Three of these screws raise a 1,500 kg table by climbing through fixed bronze nuts; 900 a year. Heights are from face A, at the thread's upper end.

- Nut: Tr36 x 6, 78 long. It travels 70 along the thread, from touching a stop ring at A to touching an end collar.
- Collar: 10 thick, M24 x 1.5 left-hand, seated against the thread's lower end.
- Stop ring: bore 25, from A to 17.75.
- Taper bearing cones, bore 25: 17.75 to 32.75 and 71.25 to 86.25. An M25 x 1.5 locknut, 7 high, follows.
- Pinion: bore 20, from 105 to 134, one key 6 x 6 x 25. A washer and an M6 screw clamp it endwise.
- Load: 12 kN down or 1.4 kN up, and 47 N m. 500 N act sideways at the nut, up to 160 from the lower bearing.
- Speed 100 rpm, greased.

Nut length and travel add up to 78 + 70 = 148, so the thread is 148 long between its shoulders. Its 29 root is lightly loaded: 12,000 / 660 mm² = 18 MPa, plus less than 33 MPa from 500 N, whose lever reaches 160 only at the lower bearing. There the journal is 25, and bends at 80,000 / 1,534 mm³ = 52 MPa. The pinion seat decides the steel. Under its keyway 16.5 mm are left, and 47 N m on a core of that size gives 53 MPa in shear, as severe as 92 MPa in tension. 42CrMo4 has ample reserve, and its bearing seats grind well.

The screw is turned from bar, and diameters step down from the thread to each end, so that everything slides on from its own side. The journal is 25 with a k6 fit for the cones. The pinion seat ends 0.5 below the pinion's top, so the washer clamps the pinion and not the screw.

The tail has a relief of 21.5 beside the shoulder, where the left-hand thread runs out and the collar can seat. Thread ends are chamfered, and the crest is broken by 0.3 to spare the bronze and the fitters' hands.

CAD program (FreeCAD, mm):

```python
"""Lift screw, upright: z = 0 is the thread's lower end, and face A is z = 148. SEAT_END and the constants that end in _Z are heights above the tail's end, which is z = -10."""

import math
import FreeCAD as App
import Part
from FreeCAD import Vector

SLIP_PLAY = 0.03  # off the diameter of keyed seats
K6 = 0.012  # on the diameter of bearing journals
LEAD_IN = 0.5
FINE_BREAK = 0.3
PITCH = {4: 0.7, 5: 0.8, 6: 1, 8: 1.25}
TAP_DRILL = {4: 3.3, 5: 4.2, 6: 5, 8: 6.8}
KEY_W = 6
KEY_IN_SHAFT = {6: 3.5, 8: 4}
TR_D = 36
TR_LEAD = 6
TR_ROOT = 29
TR_ANGLE, TR_TIP = 30, 2.03  # angle between the flanks; width of the groove's floor, which leaves 0.38 of radial play
COLLAR_T = 10
TAIL_D = 24
TAIL_RELIEF_D = 21.5
TAIL_RELIEF = 2.5
SCREW_Z = COLLAR_T
THREAD_L = 148  # between the screw's two shoulders
THREAD_CHAMFER = 3
JOURNAL_D = 25
SLEEVE_Z = 166
UPPER_SEAT = 62
TAPER_T = 16.25
LOCKNUT_Z = SLEEVE_Z + UPPER_SEAT + TAPER_T
LOCK_THREAD_Z = LOCKNUT_Z - 2.25
SEAT_D, SEAT_Z, HUB_L, SEAT_SHORT = 20, 263, 29, 0.5
SEAT_END = SEAT_Z + HUB_L - SEAT_SHORT
PINION_KEY = 25
PINION_KEY_Z = (SEAT_Z + SEAT_END) / 2
END_TAP = 15


def chamfered(rows):
    """Rows (diameter, z) or (diameter, z, chamfer) of a closed section, as points (radius, 0, z)."""
    corners, points = [Vector(row[0] / 2, 0, row[1]) for row in rows], []
    for k, row in enumerate(rows):
        if len(row) > 2:
            points += [corners[k] + (corners[(k + step) % len(rows)] - corners[k]).normalize() * row[2] for step in (-1, 1)]
        else:
            points.append(corners[k])
    return points


def half_section(rows):
    """The half section of a turned piece, to revolve about z."""
    points = chamfered(rows)
    return Part.Face(Part.makePolygon(points + points[:1]))


def groove_half_width(floor_d, d):
    return TR_TIP / 2 + abs(d - floor_d) / 2 * math.tan(math.radians(TR_ANGLE / 2))


def thread_groove(turns, floor_d, mouth_d, break_d=None):
    """A trapezoidal thread's groove, which starts on +x at z = 0. From break_d on, its flanks open at 45 degrees."""
    flank = [(d / 2, groove_half_width(floor_d, d)) for d in (floor_d, break_d or mouth_d)]
    if break_d:
        flank.append((mouth_d / 2, flank[-1][1] + (mouth_d - break_d) / 2))
    points = [Vector(r, 0, -half) for r, half in flank] + [Vector(r, 0, half) for r, half in reversed(flank)]
    profile = Part.makePolygon(points + points[:1])
    path = Part.Wire(Part.makeLongHelix(TR_LEAD, turns * TR_LEAD, floor_d / 2, 0))
    return path.makePipeShell([profile], True, True)


def drilled_deep(size, tapped):
    """Depth of the tap drill under a blind thread."""
    return tapped + 3 * PITCH[size]


def blind_threads(size, tapped, places):
    """The room of blind tapped holes that go down from their places, to subtract."""
    down = Vector(0, 0, -1)
    holes = []
    for place in places:
        holes.append(Part.makeCylinder(size / 2, tapped, place, down))
        holes.append(Part.makeCylinder(TAP_DRILL[size] / 2, drilled_deep(size, tapped), place, down))
    return holes[0].multiFuse(holes[1:]).removeSplitter()


def shaft_keyway(length, z, d=SEAT_D, wide=KEY_W):
    """The floor of a closed keyway on the +x side of a seat, to extrude outward."""
    x = d / 2 - KEY_IN_SHAFT[wide]
    r = wide / 2
    low, high = z - length / 2 + r, z + length / 2 - r
    outline = [
        Part.LineSegment(Vector(x, r, low), Vector(x, r, high)),
        Part.Arc(Vector(x, r, high), Vector(x, 0, high + r), Vector(x, -r, high)),
        Part.LineSegment(Vector(x, -r, high), Vector(x, -r, low)),
        Part.Arc(Vector(x, -r, low), Vector(x, 0, low - r), Vector(x, r, low)),
    ]
    return Part.Face(Part.Wire([curve.toShape() for curve in outline]))


SCREW_L = SEAT_END - SCREW_Z
SCREW_TAIL = [(TAIL_D, -COLLAR_T, 1), (TAIL_D, -TAIL_RELIEF), (TAIL_RELIEF_D, -TAIL_RELIEF), (TAIL_RELIEF_D, 0), (TR_ROOT - LEAD_IN, 0)]
SCREW_CREST = [(TR_D, THREAD_CHAMFER), (TR_D, THREAD_L - THREAD_CHAMFER), (TR_ROOT - LEAD_IN, THREAD_L)]
SCREW_HEAD = [(JOURNAL_D + K6, THREAD_L), (JOURNAL_D + K6, LOCK_THREAD_Z - SCREW_Z - 1), (JOURNAL_D, LOCK_THREAD_Z - SCREW_Z), (JOURNAL_D, SEAT_Z - SCREW_Z, 1), (SEAT_D - SLIP_PLAY, SEAT_Z - SCREW_Z), (SEAT_D - SLIP_PLAY, SCREW_L, LEAD_IN)]
SCREW_SECTION = [(0, -COLLAR_T), *SCREW_TAIL, *SCREW_CREST, *SCREW_HEAD, (0, SCREW_L)]
CREST_BREAK_D = TR_D - 2 * FINE_BREAK

groove = thread_groove(THREAD_L // TR_LEAD + 2, TR_ROOT, TR_D + 0.4, CREST_BREAK_D)
screw = half_section(SCREW_SECTION).revolve(Vector(0, 0, 0), Vector(0, 0, 1), 360)
screw = screw.rotated(Vector(0, 0, 0), Vector(0, 0, 1), 180)  # seam on -x, clear of the keyway and the groove's ends
screw = screw.cut(groove.translated(Vector(0, 0, -TR_LEAD)))
screw = screw.cut(shaft_keyway(PINION_KEY, PINION_KEY_Z - SCREW_Z).extrude(Vector(KEY_W, 0, 0)))
screw = screw.cut(blind_threads(6, END_TAP, [Vector(0, 0, SCREW_L)]))

result = screw
Part.show(result)
```
